The sides of a tall indoor storage cabinet are closed by rows of cover panels, one above another. We need 840 a year.

- Rows are 520 mm high. The corner posts leave 970 mm between them.
- Panel faces are flush with each other. The frame's seat lies 18 mm behind the face.
- The frame has M4 threads 458 mm to each side of the middle. In most rows they are 14 mm above the row's upper line.
- In the rows near the floor, panels must come off from the bottom up. There the threads are 12 mm below the row's lower line. The same part should serve.
- No screw may show once the neighbouring panel is on.
- It carries its own weight and the push of a hand. One person fits it.

The screws have to hide behind the next panel, so each panel is screwed along one edge and hooked along the other. It is laser-cut and bent from 1.2 mm DC01, 966 × 518 mm, which leaves 2 mm at each post and between rows.

Two ears stand 24 mm above the top edge, set back to the 18 mm seat, with 5.5 mm holes for the M4 screws. The next panel covers them. Along the bottom a lip turns down 10 mm. It drops behind the 12 mm top flange of the panel below with 0.4 mm to spare, so that edge needs no screws.

Turned upside down, the ears point to the floor and meet the lower set of threads, so one part serves both directions. Side flanges 17 mm deep stiffen the face and stop 1 mm short of the seat. At about 5 kg, one person can lift it on.

The model, in build123d:

```python
"""Side panel."""

from build123d import *

DEPTH = 1140
HEIGHT = 5200
POST = 85
ROWS = 10
GAP = 2
ROW = HEIGHT / ROWS
PANEL_T, PANEL_DEPTH, SIDE_FLANGE = 1.2, 18, 17
TOP_FLANGE, HOOK, HOOK_IN = 12, 10, 50  # a panel hooks behind the top flange of the one below
EAR_IN, EAR_W, EAR_H, EAR_SCREW = 25, 34, 24, 14  # its screw ears hide behind the one above
LOOSE_HOLE = 5.5
SIDE_W = DEPTH - 2 * (POST + GAP)
PANEL_H = ROW - GAP
Y = Vector(0, 1, 0)
Z = Vector(0, 0, 1)
UP = (Align.CENTER, Align.CENTER, Align.MIN)


def at(origin, z=Z, x=None):
    return Plane(origin=origin, z_dir=z, x_dir=x).location


def disc(diameter, z0, z1, points=((0, 0),), mode=Mode.ADD):
    with Locations(*[(x, y, z0) for x, y in points]):
        Cylinder(diameter / 2, z1 - z0, align=UP, mode=mode)


def bore(diameter, z0, z1, points=((0, 0),)):
    disc(diameter, z0, z1, points, Mode.SUBTRACT)


def drill(points, along, diameter, depth, mode=Mode.SUBTRACT):
    with Locations(*[at(p, along) for p in points]):
        Cylinder(diameter / 2, depth, align=UP, mode=mode)


def outline(points, plane=Plane.XY, radii=()):
    """A polygon on plane; radii lists (corner, radius)."""
    area = sum(a[0] * b[1] - a[1] * b[0] for a, b in zip(points, points[1:] + points[:1]))
    with BuildSketch(plane) as sketch:
        Polygon(*(points if area > 0 else points[::-1]), align=None)
        for corner, radius in radii:
            fillet(sketch.vertices().sort_by_distance((*corner, 0))[0], radius)
    return sketch.sketch


def beside_line(points, t):
    """The line t to the left of the one through points."""
    normals = [Z.cross(Vector(b) - Vector(a)).normalized() for a, b in zip(points, points[1:])]
    moved = [Vector(p) + (m + n) * (t / (1 + m.dot(n))) for p, m, n in zip(points, normals[:1] + normals, normals + normals[-1:])]
    return [(p.X, p.Y) for p in moved]


def fold(plane, span, points, t, inside=None):
    """Sheet t thick to the left of the line through points, drawn on plane and extruded over span.
    The inside radius is t unless given, for all bends or for each."""
    other, radii = beside_line(points, t), []
    for k, radius in enumerate(inside if isinstance(inside, tuple) else [inside or t] * (len(points) - 2), 1):
        left = (Vector(points[k]) - Vector(points[k - 1])).cross(Vector(points[k + 1]) - Vector(points[k])).Z > 0
        radii += [(points[k], radius + t * left), (other[k], radius + t * (not left))]
    extrude(outline(points + other[::-1], plane.offset(min(span)), radii), abs(span[1] - span[0]), dir=plane.z_dir)


def about(middle, width):
    return middle - width / 2, middle + width / 2


def ears(xs, height, t, radius):
    for x in xs:
        fold(Plane.YZ, about(x, EAR_W), [(PANEL_DEPTH - t, height + EAR_H), (PANEL_DEPTH - t, height), (TOP_FLANGE, height)], t, radius)
    drill([(x, PANEL_DEPTH, height + EAR_SCREW) for x in xs], -Y, LOOSE_HOLE, t)


width = SIDE_W
height = PANEL_H
t = PANEL_T
hook_in = HOOK_IN
hooked = True
eared = True
cap = TOP_FLANGE
cap_holes = ()

radius, relief, behind = t, 2.5 * t, TOP_FLANGE + 0.4
low = behind - radius - 0.5 if hooked else TOP_FLANGE
with BuildPart() as part:
    fold(Plane.YZ, about(0, width - 2 * relief), [(cap, height), (0, height), (0, 0), (low, 0)], t, radius)
    fold(Plane.XY, (relief, height - relief), [(-width / 2, SIDE_FLANGE), (-width / 2, 0), (width / 2, 0), (width / 2, SIDE_FLANGE)], t, radius)
    if hooked:
        fold(Plane.YZ, about(0, width - 2 * hook_in), [(low, 0), (behind, 0), (behind, -HOOK)], t, radius)
    if eared:
        ears(about(0, width - 2 * EAR_IN), height, t, radius)
    if cap_holes:
        bore(LOOSE_HOLE, height - t, height + t, cap_holes)

result = part.part
```
